Job: the loose bar that closes the magnetic circuit of an induction bearing heater. The operator threads a bearing on it and lays it across two upright poles.

The pole faces are level, 45 mm along the bar and 50 mm across it, with centres 200 mm apart. The bar has to pass a 65 mm bore and carry 15 kg of work near its middle, hanging on its upper edges. The work may be at 200 °C. The circuit carries a 50 Hz flux of 2.76 mWb peak; keep the flux density below 1.6 T everywhere. Any gap at the poles costs current and makes the heater hum. It is lifted by hand many times a day, and 500 are needed a year.

Of all rectangular bars, a square one fills a round bore best: 65/1.414 = 46 mm, so I take 45 × 45 mm. The length of 245 mm covers both poles to their outer edges.

Solid steel would heat itself at 50 Hz. The bar is therefore a stack of 0.35 mm M270-35A strips standing on edge, sheared and punched, which needs no shaped die. With a stacking factor of 0.95 the flux density is 2.76 mWb/1,924 mm² = 1.43 T.

Four cross holes of 4.1 mm, countersunk at both ends, take flush rivets, so nothing catches in a bore. Beside them the density rises to 1.59 T, just inside the limit, so the holes can hardly grow. Two lie over the poles. The other two, 33 mm from the middle, hold the outer strips where the work hangs.

The rivets hold the stack without glue, so none has to bear the heat. The underside is ground flat within 0.02 mm and left bare; the rest is painted. Bending under 150 N is only 0.5 MPa.

CAD program (FreeCAD, mm):

```python
"""Main yoke."""

import FreeCAD as App
import Part
from FreeCAD import Vector

POLE_X = 100
POLE_W = 45
CORE_L = 2 * POLE_X + POLE_W
MAIN_YOKE = 45
YOKE_RIVET = 4
RIVET_PLAY, RIVET_HEAD = 0.1, 2  # on the hole, and the head in diameters
YOKE_RIVET_X = (-POLE_X, -33, 33, POLE_X)  # the inner two hold the outer sheets where the work hangs
SIDES = (-1, 1)
YOKE_RIVETS = [(x, 0, MAIN_YOKE / 2) for x in YOKE_RIVET_X]


def rivet_mouths(rivets, thick):
    """Both ends of each rivet hole through a stack."""
    return [(Vector(x, s * thick / 2, z), Vector(0, -s, 0)) for x, _, z in rivets for s in SIDES]


def yoke_stack(size):
    return Part.makeBox(CORE_L, size, size, Vector(-CORE_L / 2, -size / 2, 0))


size = MAIN_YOKE
d = YOKE_RIVET
head_r = RIVET_HEAD * d / 2

holes = [
    Part.makeCylinder((d + RIVET_PLAY) / 2, size + 2, Vector(x, -size / 2 - 1, z), Vector(0, 1, 0))
    for x, _, z in YOKE_RIVETS
]
# 90 degree countersinks, as deep as their radius
heads = [Part.makeCone(head_r, 0, head_r, mouth, inward) for mouth, inward in rivet_mouths(YOKE_RIVETS, size)]

yoke = yoke_stack(size)
for tool in holes + heads:
    yoke = yoke.cut(tool)

result = yoke
Part.show(result)
```
